The wire guard of a mixer hangs from this collar and turns aside by 147° by hand. Heights are in mm below the head's underside; angles run anticlockwise from the right, seen from above, guard shut. The collar turns on a fixed ring of 168 mm diameter with a 174 mm lip from 28 to 33. It carries 33 wires of 4 mm, hanging 6° apart. A post of 6 mm diameter stands at 105°, 96 mm from the axis, and stops it through an M4 screw and a stop block held by M4. An M6 ball plunger clicks into the ring at −5°, 5.5 down. A safety switch at 90°, 5 down, has a 5.9 mm roller pointing inward. Its contact must be forced open by 1 mm of push as soon as the guard moves; 3.5 mm is its limit. Food lies below. 1,500 a year.

The collar is bearing, switch cam and wire holder in one, so I turn it from 304 stainless hollow bar. Outside it is 184 mm across, which passes the post by 1 mm. The bore of 168.4 mm runs on the ring with 0.2 mm of play a side. A step to 174.4 mm rests on the lip. Below the step the wall is 4.8 mm, just wide enough to weld the 4 mm wires to its end.

When the guard is shut, the roller lies in a notch 2.5 mm deep. Its ramps rise at 20° and all their corners are rounded to 6 mm, so the roller can't catch. About 3 mm of turn pushes it in by 1 mm and opens the contact, whichever way the guard goes. The full 2.5 mm stays within the switch's travel.

Radial threads, two M4 and one M6, take the stops and the plunger.

The part in FreeCAD (millimetres):

```python
"""Guard collar."""

import FreeCAD as App
import Part
from FreeCAD import Vector
from math import cos, radians, sin


def polar(r, angle):
    return (r * cos(radians(angle)), r * sin(radians(angle)))


RING_R = 84
RING_H = 33
LIP_R = 87
LIP_H = 5
COLLAR_R, COLLAR_H, COLLAR_SEAM, GUARD_PLAY = 92, 31, -12, 0.2
COLLAR_TOP = -0.5
EDGE = 0.5
BLOCK_Z = -21
BLOCK_SCREW = -103
SHUT_ANGLE = 101.1
CAM_Z = -5.5
PLUNGER_ANGLE = -5
CAM_DIP, CAM_ANGLE, CAM_R = 2.5, 20, 6  # shut, the switch's roller lies in a notch of the collar; any turn forces it up a ramp and opens the contact

# tapped holes through the wall: diameter, angle, z
COLLAR_JIG = [(4, BLOCK_SCREW, BLOCK_Z), (4, SHUT_ANGLE, BLOCK_Z), (6, PLUNGER_ANGLE, CAM_Z)]


def guard_cam():
    """The collar's outline at the switch: two ramps, rounded at their root and where they run out."""
    root = COLLAR_R - CAM_DIP + CAM_R - CAM_R / cos(radians(CAM_ANGLE))
    x, y = polar(20, CAM_ANGLE)
    disc = Part.makeCylinder(COLLAR_R, -COLLAR_SEAM, Vector(0, 0, COLLAR_SEAM))
    notch = Part.Face(Part.makePolygon([
        Vector(0, root, COLLAR_SEAM),
        Vector(x, root + y, COLLAR_SEAM),
        Vector(-x, root + y, COLLAR_SEAM),
        Vector(0, root, COLLAR_SEAM),
    ])).extrude(Vector(0, 0, -COLLAR_SEAM))
    cam = disc.cut(notch)
    corners = [
        e for e in cam.Edges
        if e.BoundBox.ZLength > 1 and abs(e.CenterOfMass.x) < 20 and e.CenterOfMass.y > RING_R
    ]
    return cam.makeFillet(CAM_R, corners)


# Stepped ring with a groove at the seam
profile = [
    (COLLAR_R - EDGE, -COLLAR_H),
    (COLLAR_R, -COLLAR_H + EDGE),
    (COLLAR_R, COLLAR_SEAM - 1),
    (COLLAR_R - 1, COLLAR_SEAM - 1),
    (COLLAR_R - 1, COLLAR_SEAM + 1),
    (COLLAR_R, COLLAR_SEAM + 1),
    (COLLAR_R, COLLAR_TOP - EDGE),
    (COLLAR_R - EDGE, COLLAR_TOP),
    (RING_R + GUARD_PLAY, COLLAR_TOP),
    (RING_R + GUARD_PLAY, LIP_H - RING_H),
    (LIP_R + GUARD_PLAY, LIP_H - RING_H),
    (LIP_R + GUARD_PLAY, -COLLAR_H),
]
outline = Part.makePolygon([Vector(r, 0, z) for r, z in profile + profile[:1]])
collar = Part.Face(outline).revolve(Vector(0, 0, 0), Vector(0, 0, 1), 360)

# Switch notch, above the seam only
seam = Vector(0, 0, COLLAR_SEAM)
waste = Part.makeCylinder(COLLAR_R + 1, -COLLAR_SEAM, seam).cut(guard_cam())
collar = collar.cut(waste)

# Radial holes
for d, angle, z in COLLAR_JIG:
    drill = Part.makeCylinder(
        d / 2, 15, Vector(*polar(RING_R - 4, angle), z), Vector(*polar(1, angle), 0)
    )
    collar = collar.cut(drill)

result = collar.removeSplitter()
Part.show(result)
```
